We need the toothed disc that sits nearest the motor and drives one edge of a rover's track.

The track is a chain of plastic links with hinges every 9.2 mm. Each link has a tooth opening 3.4 mm long and 3.7 mm wide, its middle 5.7 mm from the link's first hinge. The links' inner face lies 1.8 mm inside the hinge line. One turn should lay about 130 mm of track.

The disc mounts on a hub with a flange 24 mm across, a centring spigot of 10 mm diameter and 2 mm long, and four M3 screws on a 16 mm circle. Peak track pull is 21 N. Grit gets in. We use 3,000 a year and would rather not pay for a tool.

Fourteen links of 9.2 mm make 128.8 mm a turn, so the disc has 14 teeth. The hinges then lie on a radius of 4.6 / sin(180°/14) = 20.67 mm.

Midway between hinges the links' inner face comes down to 18.35 mm. The root is at 18.2 mm, so they clear it by 0.15 mm. Each tooth is 2.7 mm wide where it fills the link's opening, which leaves 0.35 mm front and back. It narrows to 1 mm at the 22.5 mm tip, so it can enter and leave as the link swings.

Tooth stress is small at 21 N; wear matters more. I therefore take 6061-T6, harder than the usual bending grades, and anodise it. At 2 mm thick it has 0.85 mm of side room in the opening. A laser cuts the outline, the 10.2 mm centre hole and four 3.2 mm screw holes.

The part in FreeCAD (millimetres):

```python
"""Inner sprocket."""

from math import pi, sin
import FreeCAD as App
import Part
from FreeCAD import Vector

SHEET = 2
SIDES = (-1, 1)
FINE_M3_HOLE = 3.2
LINK_PITCH = 9.2
TEETH = 14
PITCH_R = LINK_PITCH / 2 / sin(pi / TEETH)
ROOT_R, TIP_R = 18.2, 22.5
TOOTH_ROOT, TOOTH_PITCH_W, TOOTH_TIP = 4.4, 2.7, 1
HUB_PCD = 16
HUB_PILOT_D = 10
HUB_PILOT_PLAY = 0.2

Z = Vector(0, 0, 1)


def sprocket_tooth():
    foot = ROOT_R - 0.5
    low, high = [
        Part.Arc(
            Vector(foot, hand * (TOOTH_ROOT / 2 + 0.3), 0),
            Vector(PITCH_R - 0.5, hand * TOOTH_PITCH_W / 2, 0),
            Vector(TIP_R, hand * TOOTH_TIP / 2, 0),
        ).toShape()
        for hand in SIDES
    ]
    tip = Part.LineSegment(Vector(TIP_R, -TOOTH_TIP / 2, 0), Vector(TIP_R, TOOTH_TIP / 2, 0)).toShape()
    base = Part.LineSegment(Vector(foot, TOOTH_ROOT / 2 + 0.3, 0), Vector(foot, -TOOTH_ROOT / 2 - 0.3, 0)).toShape()
    return Part.Face(Part.Wire([low, tip, high, base])).extrude(Vector(0, 0, SHEET))


tooth = sprocket_tooth()
teeth = [tooth.rotated(Vector(), Z, i * 360 / TEETH) for i in range(TEETH)]
disc = Part.makeCylinder(ROOT_R, SHEET).multiFuse(teeth).removeSplitter()

hub_hole = Part.makeCylinder(FINE_M3_HOLE / 2, SHEET + 2, Vector(HUB_PCD / 2, 0, -1))
for i in range(4):
    disc = disc.cut(hub_hole.rotated(Vector(), Z, i * 90))
disc = disc.cut(Part.makeCylinder((HUB_PILOT_D + HUB_PILOT_PLAY) / 2, SHEET + 2, Vector(0, 0, -1)))

result = disc
Part.show(result)
```
